Four pivots in a robot's levelling links each need an end piece that holds a pair of taper roller bearings on their pin with one M8 screw. A fifth goes on a motor shaft, where it holds a gear. That makes 1,500 a year.

At the pivot, take the outer face of the last bearing's inner ring as zero. The ring has a 30 mm bore and is 43 across at that face. The pin ends 0.5 below it, with an M8 thread in its middle. A cap closes the space above: 46 mm across, with its ceiling at 8.5. Nothing may touch the cap, which stands still while the pin turns.

The screw is tightened to about 15 kN. In a crash the bearings push outward with about 12 kN.

On the motor the gear's face is at least 53 across and stands 0.5 past the 35 mm shaft. There is 10.5 of height there.

Only 8.5 mm of height is free under the cap, so the screw's head has to lie inside the piece. It is a disc 7.5 thick, with a 9 mm hole countersunk for an M8 screw, and 1 mm stays free above it.

At 42 across it covers the 43 ring almost fully and leaves 2 all round in the cap. It lies on the ring, not on the pin, so the screw's pull reaches the bearings. The same disc bridges the 35 shaft and bears on the gear.

The ring pushes about 11 mm further out than the screw's head holds. The screw's 15 kN is more than the crash gives, and bends the disc with 15,000 × 11.3 / π = 54,000 N mm. Counting only the 24 mm beside the countersink, the stress is 54,000 / 225 = 240 MPa, which C45 stands.

It is turned and countersunk from bar, with 0.5 chamfers, and blackened.

The model, in build123d:

```python
"""Link retainer."""

import math
from dataclasses import dataclass
from build123d import *

CLEAR = {3: 3.4, 4: 4.5, 5: 5.5, 6: 6.6, 8: 9, 10: 11, 12: 13.5, 16: 17.5, 20: 22}


def outline(*corners, blend=False):
    """A sketch face through corners (x, y) or (x, y, radius); for lofts the corners are blended, not arcs."""
    points, runs = [Vector(*c[:2]) for c in corners], []
    for k, (p, corner) in enumerate(zip(points, corners)):
        if len(corner) == 2 or not corner[2]:
            runs.append([p])
            continue
        a, b = (points[k - 1] - p).normalized(), (points[(k + 1) % len(points)] - p).normalized()
        half, r = math.acos(a.dot(b)) / 2, corner[2]
        runs.append([p + a * (r / math.tan(half)), p if blend else p + (a + b).normalized() * (r / math.sin(half) - r), p + b * (r / math.tan(half))])
    edges = []
    for run, after in zip(runs, runs[1:] + runs[:1]):
        edges += [(Edge.make_bezier if blend else Edge.make_three_point_arc)(*run)] if len(run) == 3 else []
        edges += [Edge.make_line(run[-1], after[0])] if (run[-1] - after[0]).length > 1e-6 else []
    face = Face(Wire(edges))
    return face if face.normal_at().Z > 0 else outline(*corners[::-1], blend=blend)


def turned(profile, at=Location(), mode=Mode.ADD):
    """Revolves corners (radius, z[, fillet]) about the z of a place."""
    revolve(at * (Plane.XZ * outline(*profile)), Axis.Z.located(at), mode=mode)


def tube(bore, outside, z0, z1, edge=0):
    """The profile of a ring, with chamfers outside."""
    rim = [(outside / 2 - edge, z0), (outside / 2, z0 + edge), (outside / 2, z1 - edge), (outside / 2 - edge, z1)] if edge else [(outside / 2, z0), (outside / 2, z1)]
    return [(bore / 2, z0), *rim, (bore / 2, z1)]


def machine(*cuts):
    add([place * tool for cut in cuts for tool in [cut.solid()] for place in cut.places()], mode=Mode.SUBTRACT, clean=False)


@dataclass(frozen=True)
class Pivot:
    """Two taper roller bearings back to back over a shoulder, with a seal and a cap."""
    bore: float
    outside: float
    width: float
    cup: float
    shank: float
    seal: float
    eye_l: float
    cap: float
    circle: float
    retainer: float


LINK = Pivot(30, 55, 17, 13, 40, 7, 56, 78, 68, 42)  # bearings 32006
RETAINER_T = 7.5


def lathed(profile, *cuts):
    with BuildPart() as piece:
        turned(profile)
        if cuts:
            machine(*cuts)
    return piece.part


def retainer_profile(pivot):
    return [*tube(CLEAR[8], pivot.retainer, 0, RETAINER_T, 0.5)[:-1], (8.96, RETAINER_T), (CLEAR[8] / 2, RETAINER_T - 4.46)]  # countersunk for ISO 10642 M8


result = lathed(retainer_profile(LINK))
```
